Each port of a jack block needs an insert that holds eight contact springs while they are fitted and soldered. Datum: block face y = 0, board top z = 0, port centre x = 0.

- Springs: 1.02 mm apart, 0.6 mm thick, roots 1.18 mm wide over their barbs, alternately at y = 18.5 and 21. Their shoulders must stop at z = 1.5. Together they press with up to 15 N at y = 7.7, downward.
- The block's tunnel is 10.2 mm wide as far as y = 8.7 and slightly wider behind. Notches 11.6 mm wide and 1.8 mm high run from y = 3.6 to 5.7.
- From y = 9.9 to 22.8 it is at least 11.6 mm wide above side rails whose tops fall from z = 1.0 to 0.9 toward the rear. The roof rises from z = 8.4 to 8.5.
- Bare-edged copper patterns on the board lie under the springs, up to y = 17.
- Terminals begin at y = 23.2.
- It goes in from behind, without screws or glue. V-0 plastic. 960,000 a year.

The shoulders fix the floor's top at 1.5 mm, so the part is a 1.5 mm floor, moulded in PBT-GF30 V0 in a plain two-plate tool with many cavities. All slots run along the pull.

Root slots are 1.1 mm wide, so each barb bites 0.04 mm a side. In one row they would run into each other; in two rows 0.94 mm of plastic stays between them. A 0.2 mm funnel leads each root in.

Two prongs, 0.8 mm thick, snap into the notches. The barb has to spring in 0.4 mm over an 8.4 mm length, a strain of 1.5 x 0.8 x 0.4 / 8.4² = 0.7 %, modest for this plastic. The tongue between them is 6.8 mm wide, which leaves 0.8 mm for that movement.

Plug load tips the front down and the rear up. Runners on the rails hold the sides, and a 1.2 mm rear wall bears under the hood's roof and closes it. Underneath, a 0.7 mm recess keeps the floor off the copper.

CAD program (OpenSCAD, mm):

```openscad
// Contact carrier.

$fn = 96;

WALL = 1.2;
DRAFT = 0.6;
TUNNEL_W = 10.2;
HOOD_W = 11.6;
HOOD_H = 8.4;
HOOD_END = 22.8;
RAIL_H = 0.9;
COMB_END = 3.6;
SPRING_T = 0.6;
WAYS = 8;
CONTACT_PITCH = 1.02;
TAIL_Y = [18.5, 21];  // short, long
ROOT_W = 1.1;
FUNNEL = 0.2;
CARRIER_T = 1.5;
TONGUE_W = 6.8;
TONGUE_Y = 7.5;
RECESS_H = 0.7;
RECESS_END = 17;
PLAY = 0.1;
PRONG_T = 0.8;
PRONG_Y = 14;
BARB = 0.5;
BARB_Y = 5.7;
eps = 0.01;

function row(count, pitch) = [for (i = [0 : count - 1]) (i - (count - 1) / 2) * pitch];

// closes a right-hand outline with its mirror image
function both_sides(points) = concat(
    points,
    [for (i = [len(points) - 1 : -1 : 0]) [-points[i][0], points[i][1]]]
);

PIN_X = row(WAYS, -CONTACT_PITCH);  // pin 1 is on the right when the latch is up
CARRIER_W = TUNNEL_W - 2 * PLAY;

edge = CARRIER_W / 2;
tongue = TONGUE_W / 2;
tip = COMB_END + PLAY;
catch = BARB_Y - PLAY;
prong_x = edge - PRONG_T;  // inner face of a prong

// Slot for a contact's barbed root, down from a floor's top face, with a funnel.
module root_slot(thickness, top) {
    rotate([90, 0, 90])
        linear_extrude(ROOT_W, center = true)
            polygon(both_sides([
                [thickness / 2, -eps],
                [thickness / 2, top - FUNNEL],
                [thickness / 2 + FUNNEL, top],
                [thickness / 2 + FUNNEL, top + eps],
            ]));
}

// a floor under the springs, between two prongs that snap into the block
module floor_and_prongs() {
    difference() {
        linear_extrude(CARRIER_T)
            polygon(both_sides([
                [tongue, TONGUE_Y], [tongue, PRONG_Y], [prong_x, PRONG_Y], [prong_x, tip],
                [edge - PLAY, tip], [edge + BARB, catch - BARB], [edge + BARB, catch], [edge, catch],
                [edge, HOOD_END],
            ]));

        // it stands off the board's copper fingers
        translate([-prong_x, 0, -eps])
            cube([2 * prong_x, RECESS_END, RECESS_H + eps]);
    }
}

// runners, which lie on the block's rails
module runners() {
    for (x = row(2, HOOD_W - 2 * PLAY - WALL))
        translate([x - WALL / 2, PRONG_Y, RAIL_H + PLAY])
            cube([WALL, HOOD_END - PRONG_Y, WALL]);
}

// shuts the hood, and bears under its roof
module shutter() {
    width = HOOD_W - 2 * PLAY;
    height = HOOD_H - CARRIER_T;
    inset = height * tan(DRAFT);

    translate([0, HOOD_END - WALL / 2, CARRIER_T])
        linear_extrude(height, scale = [1 - 2 * inset / width, 1 - 2 * inset / WALL], slices = 1)
            square([width, WALL], center = true);
}

difference() {
    union() {
        floor_and_prongs();
        runners();
        shutter();
    }

    for (i = [0 : WAYS - 1])
        translate([PIN_X[i], TAIL_Y[i % 2], 0])
            root_slot(SPRING_T, CARRIER_T);
}
```
